- Fixes a drone's tank deck and battery tray to its tubular legs, at a height that is set during assembly.
- Datum: the leg's axis. The leg is an 18 mm tube with a 1 mm wall.
- The sheet or bar to be held is 2 mm thick. It lies against a flat 4 mm from the axis, in front of the leg at some places and behind it at others.
- Its M5 bolt, 10 mm long under the head, runs fore and aft, 21 mm inboard of the axis.
- Load in a hard landing: 120 N along the leg and about 100 N across it, at the bolt.
- The tube must not be drilled or dented here.
- Fertiliser splashes.
- 2,400 a year.

Everything this piece does lies in one cross-section: a ring round the tube, a lug on one side and a pinch ear on the other. At 2,400 a year that pays for an extrusion die, and each clamp is then a 24 mm slice of 6063 with a finished bore and a few holes.

The lug is 8 mm thick, centred on the leg, so either face can take the sheet. The bolt passes 2 mm of sheet and fills the 8 mm of M5 thread.

The ring is 23 mm outside with an 18.04 mm bore, so it slides along the tube until it is tightened. A die holds such a width only to about 0.2 mm, so it leaves the bore 0.5 mm small, and each slice is bored to size. A 2 mm slit divides the ear, and an M3 screw 15 mm from the axis closes it. At 1 N m the screw pulls with 1.7 kN. Even counted only as two faces at a friction of 0.15, that holds 0.5 kN along the leg against 120 N. The grip is spread over 24 mm, which spares the thin tube.

CAD program (build123d, mm):

```python
"""Leg clamp."""

from functools import cache
from build123d import *

CLEAR = {3: 3.4, 4: 4.5, 5: 5.5}
LEG_D = 18
CLAMP_D, CLAMP_L, CLAMP_LUG_T, CLAMP_LUG_END, CLAMP_LUG_HOLE = 23, 24, 8, 28, 21
CLAMP_EAR_T, CLAMP_EAR_END, CLAMP_SCREW, CLAMP_SLIT, CLAMP_BORE = 11, -19, -15, 2, LEG_D + 0.04


def facing(point, way):
    """A place at the point whose z looks the given way."""
    return Location(Plane(origin=point, z_dir=way))


def rod(start, way, d, length, mode=Mode.ADD):
    with Locations(facing(start, way)):
        Cylinder(d / 2, length, align=(Align.CENTER, Align.CENTER, Align.MIN), mode=mode)


def drill(start, way, d, depth):
    rod(start, way, d, depth, Mode.SUBTRACT)


X = Vector(1, 0, 0)


def clamp_section():
    with BuildSketch() as section:
        Circle(CLAMP_D / 2)
        Rectangle(CLAMP_LUG_T, CLAMP_LUG_END, align=(Align.CENTER, Align.MIN))
        Rectangle(CLAMP_EAR_T, -CLAMP_EAR_END, align=(Align.CENTER, Align.MAX))
        fillet([v for v in vertices() if abs(v.Y) > 1], 1)
        Circle(CLAMP_BORE / 2, mode=Mode.SUBTRACT)
        Rectangle(CLAMP_SLIT, CLAMP_D, align=(Align.CENTER, Align.MAX), mode=Mode.SUBTRACT)
    return section.sketch


@cache
def make_leg_clamp():
    with BuildPart() as clamp:
        extrude(clamp_section(), CLAMP_L / 2, both=True)
        drill((-CLAMP_LUG_T, CLAMP_LUG_HOLE, 0), X, 5, 2 * CLAMP_LUG_T)
        drill((0, CLAMP_SCREW, 0), X, CLEAR[3], CLAMP_EAR_T)
        drill((0, CLAMP_SCREW, 0), -X, 3, CLAMP_EAR_T)
    return clamp.part


result = make_leg_clamp()
```
